Design the turning ring of a sealed ball bearing; it has to grip a plain shaft. Positions count from the ball plane.

- Shaft 25 h6 to h9. The fitter locks and frees the ring with a hand key. It must hold 300 N of thrust in both directions of rotation.
- Length to ISO 9628 size 205: 14.3 mm to one side, 19.8 to the other. On the long side the housing's face is at 11 mm.
- Nine balls of 7.938 on a 39 mm circle, radial load 1,500 N, 500 rpm, 20,000 hours.
- A rubber lip each side, free bore 33.5, rubs between 6.8 and 7.4 mm out and needs 0.25 of squeeze all round. It is fitted over the ring's end and mustn't be cut.
- A pressed dirt shield each side, bore 33.4, grips from 9.0 to 9.9 mm and needs 0.1 of interference.

50,000 a year.

The raceway must be hard and the locking end must take threads, so I turn the ring from a 100Cr6 forging and induction-harden only the raceway zone. Then it is ground and the raceway honed.

Two M6 × 0.75 holes, 120 degrees apart and 14.8 mm out, take cup-point set screws where a key clears the housing. At 4.5 N m each screw presses with 4.5/(0.2 × 0.006) = 3.75 kN. With the bore's opposite wall and friction at 0.15, that holds 1.7 kN. The fine pitch gets more turns into the 4.25 mm wall.

The ends are 33.5 across, so the lips pass the countersunk holes unstretched. Between them the seal land rises to 34 over 30 degree ramps, which spread the lips gently and stop the shields.

The raceway radius is 4.1, and 3 mm of wall is left under it. Chamfers of 1 mm lead the shaft in.

The model, in CadQuery:

```python
"""Inner ring."""

from math import cos, radians, sin, tan
import cadquery as cq

BORE, BORE_CHAMFER = 25, 1  # ISO 9628 size 205, for a shaft of 25 h6 to h9
INNER_W, SHORT_END = 34.1, 14.3
LONG_END = INNER_W - SHORT_END
END_D, END_CHAMFER = 33.5, 0.5
LAND_D, LAND_Z, RAMP_ANGLE = 34, 8.3, 30  # the raised seal land: its ramps spread the lips and stop the slingers
RAMP_Z = LAND_Z + (LAND_D - END_D) / 2 / tan(radians(RAMP_ANGLE))
INNER_OUTLINE = [(END_D / 2, -SHORT_END), (END_D / 2, -RAMP_Z), (LAND_D / 2, -LAND_Z),
                 (LAND_D / 2, LAND_Z), (END_D / 2, RAMP_Z), (END_D / 2, LONG_END)]
BALL_D = 7.938
PITCH_D = 39
RACE_R = 4.1
RADIAL_PLAY = 0.02
RACE_SHIFT = RACE_R - BALL_D / 2 - RADIAL_PLAY / 4
INNER_RACE_AT = PITCH_D / 2 + RACE_SHIFT
SCREW_D = 6
SCREW_Z = LONG_END - 5
SCREW_SINK = 6.7
SCREW_ANGLES = (0, 120)


def radial(angle, r, z):
    """A plane that looks outward from the shaft's axis."""
    x, y = cos(radians(angle)), sin(radians(angle))
    return cq.Plane(origin=(x * r, y * r, z), xDir=(-y, x, 0), normal=(x, y, 0))


ring = (
    cq.Workplane("XZ")
    .polyline([*INNER_OUTLINE, (BORE / 2, LONG_END), (BORE / 2, -SHORT_END)])
    .close()
    .revolve(360, (0, 0, 0), (0, 1, 0))
)
ring = ring.faces("|Z").edges(cq.selectors.RadiusNthSelector(0)).chamfer(BORE_CHAMFER)
ring = ring.faces("|Z").edges(cq.selectors.RadiusNthSelector(-1)).chamfer(END_CHAMFER)

race = (
    cq.Workplane("XZ")
    .moveTo(INNER_RACE_AT, 0)
    .circle(RACE_R)
    .revolve(360, (0, 0, 0), (0, 1, 0))
)
ring = ring.cut(race)

for a in SCREW_ANGLES:
    ring = ring.copyWorkplane(cq.Workplane(radial(a, END_D / 2, SCREW_Z))).cskHole(
        SCREW_D, SCREW_SINK, 90, depth=END_D - BORE
    )

result = ring
```
